Two drive belts run inside the rear of a robot's forearm, and fitters need to reach them. The casting has an upright opening for this, 44 × 350 mm with 12 mm corners, in a flat machined pad of about 80 × 402 mm. Close it.

From the centre of the opening, six M5 threads lie at 31 mm to each side, at mid-height and 186 mm above and below. A flat rubber gasket, 1.5 mm thick and pressed to 1.2, goes between. The robot is to reach IP65, and it works in dust, weld spatter and splashing coolant. The hatch carries no load apart from the gasket's push and a careless elbow. People handle it with bare hands. Plan for 1,500 a year.

This is a flat lid on a flat pad, so a laser-cut sheet needs no tooling. I take 5052-H32, which stands up to coolant, 3 mm thick, and paint it.

At 78 × 400 mm it stays inside the pad and overlaps the opening by 17 mm at the sides and 25 mm at the ends. That is room for a continuous band of rubber with the screws in it. The corners are rounded to 8 mm, and the outer edge is broken by 0.4 mm on the mill for bare hands, which the model leaves out. The sixteen holes are 5.5 mm.

The casting's six threads alone would leave 186 mm between screws on the long sides: the sheet would bow there and ease the gasket. Pressed from 1.5 to 1.2 mm, even soft solid rubber pushes back with about 0.5 MPa, which is 8.5 N per mm along the 17 mm band. Half the lid's width, 39 × 3 mm, has a second moment of 88 mm⁴. Held level at both screws, it would bow by 8.5 × 186⁴ / (384 × 70,000 × 88) = 4.3 mm, and the rubber is pressed by only 0.3 mm. Six screws would leave the gasket slack between them and could not be counted on for IP65.

So the hatch has eight more screws, 62 and 124 mm above and below mid-height on each side. With screws 62 mm apart the same sum gives 0.05 mm.

The ends also have 62 mm between their corner screws, but the band there is 25 mm wide and pushes with 12.5 N per mm, and nothing beyond the corners holds the sheet level. A strip 39 mm wide would bow by 5 × 12.5 × 62⁴ / (384 × 70,000 × 88) = 0.4 mm. One more screw in the middle of each end halves the span and brings this down to 0.02 mm.

I ask the casting's designer for ten more M5 threads at these places, like the first six, and the gasket's designer for ten more 5.5 mm holes. A spray test still has to show whether 3 mm is stiff enough.

The model, in CadQuery:

```python
"""Belt hatch."""

import cadquery as cq

CLEARANCE = {3: 3.4, 4: 4.5, 5: 5.5, 6: 6.6, 8: 9, 10: 11, 12: 13.5, 16: 17.5, 20: 22}
HATCH_T = 3
HATCH_SIZE = (78, 400)
HATCH_SCREWS = [(i * 31, k * 62) for i in (-1, 1) for k in range(-3, 4)] + [(0, -186), (0, 186)]  # close enough that the sheet keeps the gasket pressed

hatch = (
    cq.Workplane("XY")
    .box(*HATCH_SIZE, HATCH_T, centered=(True, True, False))
    .edges("|Z")
    .fillet(8)
    .cut(
        cq.Workplane("XY")
        .pushPoints(HATCH_SCREWS)
        .circle(CLEARANCE[5] / 2)
        .extrude(HATCH_T)
    )
)

result = hatch
```
